- Mounting plate between a thigh pad and the tube that carries it.
- Datum: the plate's centre. A 25 mm square tube runs under it crosswise and is fixed to it for good.
- The pad's plywood board has two M8 threaded inserts, 25 mm either side of the datum along the pad. The screws go in from below, with 16 mm washers.
- The board's solid area reaches 39 mm from the datum on one side, 42 mm on the other, and is 110 mm wide.
- Load: 500 N, taken square to the pad, at worst at its nose, 140 mm from the datum.
- Two per bench: 40,000 a year. Powder coated.

A load on the nose tips the pad about the plate's end, and that settles the thickness. With the plate 76 mm long, the far screw pulls 500 × 102 / 63 = 810 N, so the end carries 1.31 kN. The tube's edge is 25.5 mm away, which makes 33 N·m. Across 52 × 4 mm that is 240 MPa, a job for S355. A 3 mm plate would see about 430 MPa and bend.

The length stays inside the board's solid area. It also leaves 5 mm of plate beyond each washer, and on the inner side the washers clear the tube by 4.5 mm, which is room for the weld.

The holes are 8.5 mm for M8. The corners are rounded to 6 mm. The plate is flat, so one compound die blanks and pierces it in a single stroke.

CAD program (CadQuery, mm):

```python
"""Pad plate."""

import cadquery as cq

THICK, PLATE_T = 3, 4  # half the corner radius, and the plate's thickness
HOLE_8 = 8.5
PLATE_L, PLATE_W = 76, 52  # under each thigh pad
THIGH_SCREWS = (35, 85)
PLATE_HOLES = [(x - sum(THIGH_SCREWS) / 2, 0) for x in THIGH_SCREWS]

plate = (
    cq.Workplane("XY")
    .rect(PLATE_L, PLATE_W)
    .extrude(PLATE_T)
    .edges("|Z")
    .fillet(2 * THICK)
    .faces(">Z")
    .workplane(origin=(0, 0, PLATE_T))
    .pushPoints(PLATE_HOLES)
    .hole(HOLE_8)
)

result = plate
```
